A toy quadcopter's soft foam body, with 3 mm of skin, has to be held down on the plastic frame beneath it, and this part does that from above. It is in full view on the deck.

Take the tops of the frame's four posts as z = 0. They are 3 mm in diameter and stand at x ±8.4, y ±21.4 mm. The foam round each post is level with the post's top and rests on the frame at z -3.6. It should end up squeezed by 0.8 mm, however hard the assembler tightens. Between the posts the deck is crowned across to a radius of 68 mm, with its middle at z +1.9. Rotor ducts begin 28 mm ahead of and behind the centre, and 23 mm to each side. Nothing that holds the part may stand proud of its surface. We build 200,000 craft a year.

The squeeze must not depend on the screwdriver, so the plate stops on the posts and its bosses do the squeezing. Each boss, 4.9 mm across, reaches 0.8 mm below the post's top and takes the foam from 3.6 to 2.8 mm. A 3.2 mm socket in the boss drops over the post and locates the plate.

It is moulded in ABS, which is stiff and looks good on a visible face. The plate is 22 x 48 x 1 mm and crowned to the deck's 68 mm radius, so it lies on the foam all over and stays clear of the ducts. It has a window of 13 x 31 mm.

The screw heads sit in 2.9 mm sinks with 1 mm of plastic between head and post. A 1.16 mm head then ends just below the surface. The upper edges are rounded by 0.3 mm.

CAD program (build123d, mm):

```python
"""Top plate. Here z = 0 is the floor that the craft stands on, 32.8 mm below the tops of the posts."""

from build123d import *

DRAFT = 1
PLAY, LOOSE = 0.1, 0.3  # gaps on each side between moulded pieces
CLEAR_D = 1.7
LEAD_IN = 0.3
PLATE_W, PLATE_L, PLATE_T, PLATE_R, PLATE_EDGE_R = 22, 48, 1, 1, 0.3
PLATE_Z, CROWN_R = 34.7, 68  # its underside at the middle
PLATE_WINDOW_W, PLATE_WINDOW_L, PLATE_WINDOW_R = 13, 31, 2.5
POST_PITCH = (16.8, 42.8)
HEAD_SINK_D = 2.9
POST_D, POST_TOP, POST_SOCKET, HEAD_SEAT = 3, 32.8, 0.8, 1
PLATE_BOSS_D, PLATE_BOSS_Z = 4.9, POST_TOP - POST_SOCKET


def block(width, length, z0, z1, draft=DRAFT, radius=0, at=(0, 0)):
    """A block of that size at z0 which narrows toward z1."""
    with BuildPart() as part:
        with BuildSketch(Plane.XY.offset(z0)):
            with Locations(at):
                RectangleRounded(width, length, radius) if radius else Rectangle(width, length)
        extrude(amount=z1 - z0, taper=draft)
    return part.part


def pin(d, z0, z1, draft=DRAFT):
    """A round boss or core pin of that diameter at z0 which narrows toward z1."""
    with BuildPart() as part:
        with BuildSketch(Plane.XY.offset(z0)):
            Circle(d / 2)
        extrude(amount=z1 - z0, taper=draft)
    return part.part


def turned(profile):
    """An (r, z) profile turned about z."""
    with BuildPart() as part:
        with BuildSketch(Plane.XZ):
            Polygon(*profile, align=None)
        revolve(axis=Axis.Z)
    return part.part


def crown(top):
    """All that lies under the crown of the deck, with its middle at that height."""
    with BuildPart() as part:
        with BuildSketch(Plane.XZ):
            with Locations((0, PLATE_Z - CROWN_R)):
                Circle(CROWN_R + top - PLATE_Z)
        extrude(amount=PLATE_L, both=True)
    return part.part


top, seat = PLATE_Z + PLATE_T, POST_TOP + HEAD_SEAT
with BuildPart() as plate:
    add(block(PLATE_W, PLATE_L, seat - LOOSE, top + PLATE_T, radius=PLATE_R))
    add(block(PLATE_WINDOW_W, PLATE_WINDOW_L, POST_TOP, top + PLATE_T, -DRAFT, PLATE_WINDOW_R), mode=Mode.SUBTRACT)
    add(crown(top), mode=Mode.INTERSECT)
    fillet(plate.faces().sort_by(Axis.Z)[-1].edges(), PLATE_EDGE_R)
    add(crown(PLATE_Z), mode=Mode.SUBTRACT)
    with GridLocations(*POST_PITCH, 2, 2):
        add(pin(PLATE_BOSS_D, PLATE_Z - PLAY, PLATE_BOSS_Z))
        socket = POST_D / 2 + PLAY
        add(turned([(0, PLATE_BOSS_Z), (socket + LEAD_IN / 2, PLATE_BOSS_Z), (socket, PLATE_BOSS_Z + LEAD_IN), (socket, POST_TOP), (0, POST_TOP)]), mode=Mode.SUBTRACT)
    with Locations((0, 0, top)), GridLocations(*POST_PITCH, 2, 2):
        CounterBoreHole(CLEAR_D / 2, HEAD_SINK_D / 2, top - seat)

result = plate.part
```
